This ring times the steering of a pool cleaner: in each revolution it must turn the hose stem, a 44-tooth gear, by 180 and then 98 degrees through a 12-tooth planet, with free pauses between. With z up from the floor and the hose axis as centre, it turns on a round turret 62 mm across at its foot, which narrows upward by 0.6 degrees a side, between a shoulder at z = 92.8 and a plate at z = 107.25. The planet, module 1 and shifted +0.3, stands 28 mm out at z = 100 to 107; the driving bevel pinion has 11 teeth of module 1.25, shifted +0.3, on a radial axis at z = 88.5, its teeth lying 33 to 38.75 mm out, and a wheel beside it starts at 41.2 mm. It carries about 1.6 N m, losses included, at 0.34 rpm, clockwise seen from above, in sandy water; 30,000 are made a year.

The planet's place fixes the inside teeth at 2 × 28 + 12 = 68 to the full circle. Turning 44 teeth by 180 and 98 degrees takes 22 and 12 of them, so I mould two such sectors, starting half a turn apart, and leave the rest bare. Below, 62 bevel teeth run all the way round.

A sector can meet the planet tip to tip and jam. Its first tooth therefore stands on a tongue of the rim, 2.6 mm thick and eight pitches long, freed by 1 mm slits. In the worst case it bends 1.85 mm, at about 30 MPa. The second tooth is 0.3 mm shorter to ease the entry.

Acetal suits the slow sliding in water and the springy tongues. Bevel teeth and sectors draw in opposite directions; only the slits need two slides. The bore leaves 0.32 mm all round the turret, and the outside radius of 39.2 mm stays 2 mm clear of the wheel.

The part in build123d (millimetres):

```python
"""Space gear. A ring on the turret: bevel teeth all round below, and inside two sectors of teeth with spaces between them."""

import math
from build123d import *

FINE_DRAFT = 0.6  # degrees, on the upright slits
ARCH_DROP = 37
CHAMBER_TOP = 92.8
TURRET_R = 31
TURRET_Z = 100
MODULE, BEVEL_MODULE, PRESSURE, SHIFT, DEDENDUM, BACKLASH = 1, 1.25, 20, 0.3, 1.4, 0.24
CROWN_ROOT_R = 0.5
BEVEL_PINION = 11
CROWN_TEETH = 62
RING = 68
SECTOR_BACKLASH = 0.2
SECTORS = [(-2, 22), (32, 12)]  # first tooth and count: the steering programme, a long turn and a short one
TONGUE_TEETH, TONGUE_T, TONGUE_SLIT = 8, 2.6, 1  # each first tooth stands on a tongue of the rim, so many pitches long, which gives way tip to tip
SECOND_TOOTH_RELIEF = 0.3
LONG_AT = (0, 88.5)
RING_R = 39.2
GEAR_TOP = 107
PLANET_AT = 180


def tan(degrees):
    return math.tan(math.radians(degrees))


def around(radius, degrees, centre=(0, 0)):
    return Vector(centre[0] + radius * math.cos(math.radians(degrees)), centre[1] + radius * math.sin(math.radians(degrees)))


def arc(centre, radius, start, end):
    return Edge.make_three_point_arc(*(around(radius, a, centre) for a in (start, (start + end) / 2, end)))


def closed(edges):
    """A wire through these edges, with straight lines across the gaps."""
    out = []
    for a, b in zip(edges, edges[1:] + edges[:1]):
        out += [a] + ([Edge.make_line(a @ 1, b @ 0)] if (a @ 1 - b @ 0).length > 1e-5 else [])
    return Wire(out)


def lifted(shape, z):
    return shape.moved(Location((0, 0, z)))


def tapered(x, y, z, draft=FINE_DRAFT):
    """A block between two x, two y and two z that narrows from the first z toward the second."""
    k = abs(z[1] - z[0]) * tan(draft)
    x, y = sorted(x), sorted(y)
    return Solid.make_loft([Wire.make_polygon([(x[0] + d, y[0] + d, h), (x[1] - d, y[0] + d, h), (x[1] - d, y[1] - d, h), (x[0] + d, y[1] - d, h)]) for h, d in zip(z, (0, k))], ruled=True)


def turned(points, at=(0, 0)):
    """The solid that a profile of (radius, z) sweeps round an upright axis."""
    return Solid.revolve(Face(Wire.make_polygon([(r, 0, z) for r, z in points])), 360, Axis.Z).moved(Location((*at[:2], 0)))


def pin(d, z, at=(0, 0), draft=0):
    """A round pin of diameter d at the first z, which narrows toward the second."""
    return turned([(0, z[0]), (d / 2, z[0]), (d / 2 - abs(z[1] - z[0]) * tan(draft), z[1]), (0, z[1])], at)


BEVEL_R, BEVEL_TOE = BEVEL_MODULE * CROWN_TEETH / 2, 33
RIM_R, RING_FLOOR = MODULE * (RING / 2 + SHIFT + DEDENDUM), TURRET_Z - 0.6


def band(radius, width, span, z, centre=(0, ARCH_DROP)):
    """A flat strip round a centre, with that middle radius and width; span is in degrees, clockwise from +x."""
    return lifted(closed([arc(centre, radius + width / 2, -span[0], -span[1]), arc(centre, radius - width / 2, -span[1], -span[0])]), z)


def half_tooth(teeth, shift, radius, thinner):
    """Half the angle that an involute tooth fills at that radius."""
    alpha = math.radians(PRESSURE)
    roll = math.acos(min(MODULE * teeth / 2 * math.cos(alpha) / radius, 1))
    return math.degrees((math.pi / 2 + 2 * shift * math.tan(alpha) - thinner / MODULE) / teeth + math.tan(alpha) - alpha - math.tan(roll) + roll)


def flank(teeth, shift, radii, middle, side, thinner):
    return Edge.make_three_point_arc(*(around(r, middle + side * half_tooth(teeth, shift, r, thinner)) for r in (radii[0], sum(radii) / 2, radii[1])))


def ring_angle(k):
    """The middle of the gap ahead of that tooth of the space gear."""
    return PLANET_AT + 360 * k / RING


def tongue_slit(first):
    """Frees the tongue that carries a sector's first tooth from the ring below it; it runs out along x."""
    root, end = around(RIM_R + TONGUE_T / 2, ring_angle(first + 1 - TONGUE_TEETH)), around(RIM_R, ring_angle(first + 1))
    z = (RING_FLOOR, RING_FLOOR + TONGUE_SLIT)
    return tapered((0, math.copysign(2 * RING_R, end.X)), (root.Y, end.Y - math.copysign(TONGUE_SLIT / 2, end.Y)), z, 0) - pin(2 * BEVEL_TOE, z)


apex, bore, pitch = LONG_AT[1], TURRET_R + 0.25, BEVEL_PINION * BEVEL_MODULE / 2
root, tip = pitch + (SHIFT + DEDENDUM) * BEVEL_MODULE, pitch + (SHIFT - 1) * BEVEL_MODULE
half = lambda h: (math.pi / 2 * BEVEL_MODULE - BACKLASH / 2) / 2 + (h - pitch - SHIFT * BEVEL_MODULE) * tan(PRESSURE)
skirt, upper = BEVEL_TOE - 0.3, (0, 0, GEAR_TOP - RING_FLOOR)
foot, sole = root + 0.03, math.pi / 2 * BEVEL_MODULE - 0.02
side = [(half(tip), tip), (half(foot), foot), (sole, foot), (sole, root + 0.3)]
heel = Wire.make_polygon(side + [(-w, h) for w, h in side[::-1]])
heel = Plane.XZ.offset(-BEVEL_R) * heel.fillet_2d(CROWN_ROOT_R, [v for v in heel.vertices() if half(tip) + 0.01 < abs(v.X) < sole - 0.01])
bevel_tooth = Solid.make_loft([lifted(heel.scale(k, about=(0, 0, 0)), apex) for k in ((skirt - 0.3) / BEVEL_R, 1)], ruled=True)
with BuildPart() as gear:
    add(turned([(bore + 0.3, CHAMBER_TOP), (skirt, CHAMBER_TOP), (skirt, apex + root * skirt / BEVEL_R), (RING_R, apex + root * RING_R / BEVEL_R),
                (RING_R - 0.2, GEAR_TOP), (RIM_R, GEAR_TOP), (RIM_R, RING_FLOOR), (bore, RING_FLOOR), (bore + 0.06, CHAMBER_TOP + 0.3)]))
    add([bevel_tooth.rotate(Axis.Z, 360 * (k + 0.5) / CROWN_TEETH) for k in range(CROWN_TEETH)])
    with BuildSketch(Plane.XY.offset(RING_FLOOR)):
        for first, count in SECTORS:
            for k in range(first, first + count):
                radii = (RING * MODULE / 2 - 0.55 + SECOND_TOOTH_RELIEF * (k == first + 1), RIM_R + 0.1)
                add(Face(closed([flank(RING, SHIFT, radii, ring_angle(k), 1, -SECTOR_BACKLASH), flank(RING, SHIFT, radii[::-1], ring_angle(k + 1), -1, -SECTOR_BACKLASH)])))
    extrude(amount=upper[2], dir=(0, 0, 1))
    for first, _ in SECTORS:
        start, end = ring_angle(first + 1 - TONGUE_TEETH), ring_angle(first + 1)
        add(tongue_slit(first), mode=Mode.SUBTRACT)
        add(Solid.extrude(Face(band(RIM_R + TONGUE_T + 1, 2, (-start, -end), RING_FLOOR, (0, 0))), upper), mode=Mode.SUBTRACT)
        add(tapered((BEVEL_TOE, RING_R + 1), (-TONGUE_SLIT / 2, TONGUE_SLIT / 2), (RING_FLOOR, GEAR_TOP), -FINE_DRAFT).rotate(Axis.Z, end), mode=Mode.SUBTRACT)

result = gear.part
```
